This body keeps a thruster's motor and gears dry at 3 MPa in sea water. Stations run from the thruster's nose tip. A nose cap enters from station 26: 42.95 mm diameter to 33, then 41.95 to 41, with a 1.5 mm O-ring on a 39.6 mm floor at 37 to 39 and two opposed M3 set screws at 30. Stator and end shields, 40 mm across, fill 50 to 89. A knurled ring gear of 39.8 mm is pressed in from 89.3 to 102, and earthed. Bearings 8 x 16 x 5 start at 105 and 112.5. A can screws in by M24 x 1 from the tail face at 127, its 34 mm flange covering a 26 x 1.5 O-ring. Four M4 duct struts enter at 122. Clamps at 42 and 98, or a collar at 26 to 42, grip 48 mm. Knocks reach 100 N. Make 100 yearly.

Every seat inside is round and on one axis, so the body is turned from 6061-T6 bar and anodised. The motor and gear bores step down from the nose, so all those parts load from one end; bearings and can go in from the tail.

The clamps fix 48 mm outside. Behind the nose seal the bore is 42 mm, which leaves 3 mm: 3 x 24 / 3 = 24 MPa. The O-ring there is squeezed from 1.5 to 1.2 mm, 20 %.

The ring gear's seat is 0.06 mm tight and ends on a shoulder. It is left bare, so the gear earths the housing. The outside tapers from 48 to 39 mm between 112 and 127, and the struts stand square to that taper in metal thick enough for 5.6 mm of thread. The can's seal lies in a closed face groove 1.15 mm deep, clear of the thread.

The part in OpenSCAD (millimetres):

```openscad
// Thruster housing. The ring gear's seat is left bare, and earths it.

$fn = 180;
eps = 0.01;

TAP_DRILL = 3.3;  // M4
BREAK = 0.3;  // broken edge
LEAD = 0.5;  // lead-in chamfer
FACE_CORD = 1.5;  // the can's O-ring: its cord,
FACE_GROOVE = [2, 1.15];  // and its groove's width and depth
BODY_D = 48;
NOSE_L = 26;
TAPER_AT = 112;
TAIL_AT = 127;
TAIL_D = 39;
// the cap is pushed straight on, and two set screws enter its groove
NOSE_MOUTH_D = 43;
NOSE_MOUTH_END = 33;
NOSE_SCREW = [3, 4];
NOSE_SCREW_AT = 30;
NOSE_SEAT_D = 42;
NOSE_SEAL = [39.6, 1.5];
FINE_PITCH = 1;
SHIELD_T = 6;
FRONT_SHIELD_AT = 50;
REAR_SHIELD_AT = 83;
STATOR_D = 40;
THRUST_PLATE = 0.3;  // the planets run against it
GEAR_AT = REAR_SHIELD_AT + SHIELD_T + THRUST_PLATE;
GEAR_END = 102;
// the ring gear is pressed into the housing, down to a shoulder of this bore
GEAR_D = 39.8;
GEAR_PRESS = 0.06;
GEAR_ROOM = 33;
SHAFT_BEARING = [8, 16, 5];
SHAFT_BEARING_AT = [105, 112.5];
BEARING_WALL = [14.5, 1.5];  // the shoulder's bore and thickness
BARRIER_THREAD = 24;
BARRIER_AT = 119;
BARRIER_SEAL = [26, FACE_CORD];
STRUTS = 4;
STRUT_AT = 122;
STRUT_D = 4;
STRUT_TIP = 4.5;
STRUT_TAPPED = STRUT_TIP + 1.1;
STRUT_DRILLED = STRUT_TIP + 2.2;
STRUT_SWEEP = atan((BODY_D - TAIL_D) / 2 / (TAIL_AT - TAPER_AT));
STRUT_ROOT = BODY_D / 2 - (STRUT_AT - TAPER_AT) * tan(STRUT_SWEEP);
PLAY = 0.03;
SLIP = 0.05;

function spot(corner) = [corner[0] / 2, corner[1]];
function toward(from, to, distance) = from + distance * (to - from) / norm(to - from);

// The half section of a turned piece about Z, from corners [diameter, z] or [diameter, z, chamfer].
module half_section(corners) {
    n = len(corners);
    polygon([
        for (k = [0 : n - 1])
            let (c = corners[k], before = corners[(k + n - 1) % n], after = corners[(k + 1) % n])
            each len(c) == 3
                ? [toward(spot(c), spot(before), c[2]), toward(spot(c), spot(after), c[2])]
                : [spot(c)]
    ]);
}

module strut_places() {
    for (k = [0 : STRUTS - 1])
        rotate([0, 0, 360 / STRUTS * (k + 0.5)])
            translate([STRUT_ROOT, 0, STRUT_AT])
                rotate([0, 90 - STRUT_SWEEP, 0])
                    children();
}

module nose_screw_places() {
    for (turn = [0, 180])
        rotate([0, 0, turn])
            translate([NOSE_SEAL[0] / 2 + NOSE_SCREW[1], 0, NOSE_SCREW_AT])
                rotate([0, 90, 0])
                    children();
}

module barrier_groove() {
    translate([0, 0, TAIL_AT - FACE_GROOVE[1]])
        linear_extrude(FACE_GROOVE[1] + eps)
            difference() {
                circle(BARRIER_SEAL[0] / 2 + FACE_GROOVE[0]);
                circle(BARRIER_SEAL[0] / 2);
            }
}

tail_core = BARRIER_THREAD - 1.1 * FINE_PITCH;
gear = GEAR_D - GEAR_PRESS;
stack = STATOR_D + SLIP;
seat = SHAFT_BEARING[1];
width = SHAFT_BEARING[2];
front = SHAFT_BEARING_AT[0];
rear = SHAFT_BEARING_AT[1];

module housing() {
    difference() {
        rotate_extrude()
            half_section([
                [BODY_D, NOSE_L, BREAK], [BODY_D, TAPER_AT], [TAIL_D, TAIL_AT],
                [BARRIER_THREAD, TAIL_AT], [BARRIER_THREAD, BARRIER_AT],
                [tail_core, BARRIER_AT], [tail_core, rear + width - 0.5],
                [seat + PLAY, rear + width - 0.5, BREAK], [seat + PLAY, front],
                [BEARING_WALL[0], front], [BEARING_WALL[0], front - BEARING_WALL[1]],
                [GEAR_ROOM, front - BEARING_WALL[1]], [GEAR_ROOM, GEAR_END],
                [gear, GEAR_END], [gear, GEAR_AT + 1.5], [stack, GEAR_AT + LEAD],
                [stack, FRONT_SHIELD_AT + 2], [NOSE_SEAT_D, FRONT_SHIELD_AT],
                [NOSE_SEAT_D, NOSE_MOUTH_END + 1.5], [NOSE_MOUTH_D, NOSE_MOUTH_END],
                [NOSE_MOUTH_D, NOSE_L, LEAD]
            ]);
        barrier_groove();
        strut_places() {
            cylinder(d = STRUT_D, h = 2 * STRUT_TAPPED, center = true);
            translate([0, 0, -STRUT_DRILLED])
                cylinder(d = TAP_DRILL, h = STRUT_DRILLED);
        }
        nose_screw_places()
            cylinder(d = NOSE_SCREW[0], h = 2 * NOSE_SCREW[1], center = true);
    }
}

housing();
```
